A cable chain follows the lifting carriage of our welding manipulator. We need the bracket that holds its moving end and a junction box.

Measure x inward from the carriage plate's end face, y backward from its back face and z up from the lower thread.

- Plate, 20 mm thick: M8 threads in its end face at y -10, z 0 and 70.
- Junction box, 110 x 150 mm, on the bracket's outer side: M6 screws at y 163, z -13 and 77.
- Chain, 75 mm wide about y 260: its floor lies at x 37.5, with the chain outside it. M6 screws come from the chain's side at y 245 and 275, z 45.
- Earth stud M8, inner side: y 265, z -20.
- A gearbox fills the space inward of x 31, from y 33 to 137.

Allow 50 N for chain and cables. Speed is 33 mm/s, in flux dust. 30 a year.

Chain and plate do not line up. A straight sheet at the chain's floor, x 37.5, would run into the gearbox, which reaches out to x 31. The bracket therefore starts flat on the plate's end face, passes outside the gearbox and steps inward by 43.5 mm behind it: 37.5 plus its own thickness.

One strip of 6 mm S235, laser cut and bent twice, gives this shape without welding. The first flat carries the junction box. The last is 80 mm long, for the chain's 75 mm.

The strip stands on edge, 140 mm high, so the chain's weight meets its stiff direction. The two M8 bolts, 70 mm apart, each take 50 x 270 / 70 = 190 N.

The chain's M6 holes are tapped into the sheet, so no nuts are needed behind it. Holes near a bend are made after bending, which would pull them out of shape. The M8 earth stud is a weld stud, set on the last flat after bending; it needs no hole and is not drawn here.

The part in OpenSCAD (millimetres):

```openscad
// Chain carrier. Carries the junction box and the moving end of the cable chain.
// Origin of the solid: x 0 is the middle of the first flat's thickness, 3 mm outside the plate's end face;
// y 0 is the plate's back face; z 0 is the strip's mid-height, 25 mm above the lower thread.
// PLATE_BACK, DRAG_Y, DRAG_END, CARRIER_FACE, CARRIER_X, CARRIER_Z and JUNCTION_AT are places on the
// whole machine, from the column's axis and the floor.

$fn = 96;
eps = 0.01;

CLEAR_6 = 6.6;
CLEAR_8 = 9;
PLATE_W = 1010;
PLATE_T = 20;
PLATE_BACK = -120;
BRACKET_T = 6;
DRAG_H = 55;
DRAG_Y = 140;
DRAG_END = [-495, 960];
DRAG_SCREWS = [[-15, 30], [15, 30]];
CARRIER_FACE = DRAG_END[0] + DRAG_H / 2;
CARRIER_X = -(PLATE_W + BRACKET_T) / 2;
CARRIER_Z = 970;
CARRIER_H = 140;
CARRIER_BOLT_Z = [-25, 45];
JUNCTION_AT = [CARRIER_X - BRACKET_T / 2, 5, 992];
JUNCTION_SCREWS = [[38, -60], [38, 30]];

jog = CARRIER_FACE + BRACKET_T / 2 - CARRIER_X;
jog_y = [182, 214];  // where the middle line bends
carrier_end = 300;

function arc(centre, r, from, to, steps = 16) =
    [for (i = [0:steps]) let (a = from + (to - from) * i / steps)
        centre + r * [cos(a), sin(a)]];

// One face of the sheet, from the plate to the chain: side 1 is towards -x, -1 towards +x.
function sheet_side(side, t, r) =
    let (
        bend = atan2(jog, jog_y[1] - jog_y[0]),
        middle_r = r + t / 2,
        setback = middle_r * tan(bend / 2),
        offs = side * t / 2
    )
    concat(
        [[-offs, -PLATE_T]],
        arc([middle_r, jog_y[0] - setback], middle_r + offs, 180, 180 - bend),
        arc([jog - middle_r, jog_y[1] + setback], middle_r - offs, -bend, 0),
        [[jog - offs, carrier_end]]
    );

// Sheet of thickness t, bent with inside radius r.
module folded(t, h, r) {
    left = sheet_side(1, t, r);
    right = sheet_side(-1, t, r);
    linear_extrude(h, center = true)
        polygon(concat(left, [for (i = [len(right) - 1:-1:0]) right[i]]));
}

// Holes along x through the sheet whose middle is at x, at [y, z] spots.
module holes(d, x, spots) {
    for (spot = spots)
        translate([x, spot[0], spot[1]])
            rotate([0, 90, 0])
                cylinder(d = d, h = BRACKET_T + 2 * eps, center = true);
}

difference() {
    folded(BRACKET_T, CARRIER_H, 1.5 * BRACKET_T);
    holes(CLEAR_8, 0, [for (z = CARRIER_BOLT_Z) [-PLATE_T / 2, z]]);
    holes(CLEAR_6, 0, [for (s = JUNCTION_SCREWS)
        [JUNCTION_AT[1] - PLATE_BACK + s[0], JUNCTION_AT[2] - CARRIER_Z + s[1]]]);
    holes(6, jog, [for (s = DRAG_SCREWS)
        [DRAG_Y - PLATE_BACK + s[0], DRAG_END[1] - CARRIER_Z + s[1]]]);
}
```
